- Turns with the head of a stage light. At each end of a 240° travel it presses a limit switch, then runs against a fixed pin.
- Datum: tilt axis at (0, 0), x toward the pin. Mid-travel points the finger directly away from the pin.
- Pin: 5 mm, at (20, 0).
- Switch plungers: free tips at (23.9, ±20.9), on axes 15° off the y direction and leaning back toward the tilt axis. Each should be pressed 1 mm at the end of travel. The sides of the switches' bodies that face the tilt axis run from (22.7, ±6.1) to (20.1, ±15.7).
- Trunnion: 15 mm, with a flat 6.5 mm from its axis that faces away from the pin at mid-travel. An M15 nut clamps the finger between a spacer, 19.5 mm across, and a gear's 22 mm foot, 3 mm apart.
- Walls: 34.5 mm to each side of the axis.
- Worst torque against the pin: 10 N m.
- Indoors, 50 a year.

One flat piece has to do two jobs in both directions, so it is symmetrical, with two edges on each side. The inner edge is a shoulder that reaches 22.5 mm from the axis. At the end of travel it stands 0.4 mm off the pin and touches about 1° later. The outer edge, near the tip, has by then pressed the plunger 1 mm. The tip reaches 33.3 mm, 1.2 mm short of the walls.

The pin takes 10 N m / 20 mm = 500 N. The D-shaped hole, 0.1 mm clear all round, sets the angle only roughly: even when centred, the finger can turn 1.6° either way, which is 0.55 mm at the pin and 0.8 mm at the plunger. So it is set at assembly: with the head 121° from mid-travel, the shoulder is held against the pin while the nut is tightened. The flat is also too short to carry the 10 N m alone. Friction at the two clamped faces does so: 10 / (0.15 × 0.018) = 3.7 kN of clamp, about 11 N m on the nut.

Mild steel, 3 mm thick, fills the gap and stands the blows. Laser cutting gives the whole shape; tumbling and zinc plating finish it.

CAD program (CadQuery, mm):

```python
"""Tilt finger."""

from math import atan2, cos, degrees, hypot, radians, sin, sqrt
import cadquery as cq

TILT_TRAVEL = 240
PLATE = 3
SWITCH_TIP = 14
SWITCH_PRESS = 1
PIN_D = 5  # dowel pins, pressed in
TILT_PLUNGER_R = 28.5
TILT_SWITCH_ANGLE = 15
TRUNNION_FLAT = 6.5


def polar(r, angle):
    return r * cos(radians(angle)), r * sin(radians(angle))


def swung(point, angle):
    return polar(hypot(*point), degrees(atan2(point[1], point[0])) + angle)


FLANK = SWITCH_TIP - SWITCH_PRESS


def finger(flank, travel, hub, bore, flat):
    """A stop finger along +x. flank: one side of it as it lies at the end of travel, along and across the line to the stop."""
    side = [swung(point, travel / 2 - 180) for point in flank]
    arm = (
        cq.Workplane("XY")
        .polyline([(0, 0)] + side + [(x, -y) for x, y in side[::-1]])
        .close()
        .extrude(PLATE)
        .edges("|Z and (not >X)")
        .fillet(0.5)
        .edges("|Z and >X")
        .fillet(5)
    )
    blank = (
        arm.union(cq.Workplane("XY").circle(hub).extrude(PLATE))
        .edges("|Z")
        .filter(lambda e: abs(hypot(e.Center().x, e.Center().y) - hub) < 0.01)
        .fillet(1)
    )

    r, x = bore / 2 + 0.1, flat + 0.1
    y = sqrt(r**2 - x**2)
    seat = (
        cq.Workplane("XY")
        .moveTo(x, -y)
        .lineTo(x, y)
        .threePointArc((-r, 0), (x, -y))
        .close()
        .extrude(PLATE)
    )
    return blank.cut(seat)


face = PIN_D / 2 + 0.4
pusher = [swung((r, FLANK), TILT_SWITCH_ANGLE) for r in (22.3, TILT_PLUNGER_R + 2)]

result = finger([(10, face), (22.3, face), *pusher, polar(33.3, 52)], TILT_TRAVEL, 12, 15, TRUNNION_FLAT)
```
